- Holds a pouch cell still inside a small toy's battery pack and cushions it.
- Cell: 7.5 g, soft foil, 18 x 27.5 mm and 7 mm thick. Its long edges are rounded by 1.2 mm, so the flat underside is 15.6 mm wide.
- Below it: a flat plastic floor, 19.8 x 39.4 mm.
- Height from that floor to the pack's roof: 9.1 mm. Two leads, 1.3 mm thick, pass over the cell, and the cell needs a little room to swell.
- Shock: 200 times gravity on average in a 1 m fall stopped over 5 mm, or 15 N from the cell in any direction; peaks are higher.
- Fitted by hand in seconds; 100,000 a year.

Height decides the thickness: 9.1 less 7 for the cell and 1.3 for the leads leaves 0.8 mm. A 0.5 mm pad keeps 0.3 mm over the leads for swelling.

Double-sided foam tape does both jobs, gripping and cushioning, with no liquid glue near the foil. It is cut from the roll on a steel-rule die, the cheapest way to make a flat soft piece in this number.

I cut it 16 x 24 mm, about the width of the cell's flat and a little shorter than the cell, so it does not stick out at the ends. That gives about 380 mm², and 15 N over it is only 0.04 MPa on the adhesive. Corners of 2 mm radius are less likely to lift when the liner is peeled.

The part in CadQuery (millimetres):

```python
"""Cell pad."""

import cadquery as cq

PAD_W, PAD_L, PAD_T, PAD_CORNER = 16, 24, 0.5, 2

result = (
    cq.Workplane("XY")
    .rect(PAD_W, PAD_L)
    .extrude(PAD_T)
    .edges("|Z")
    .fillet(PAD_CORNER)
)
```
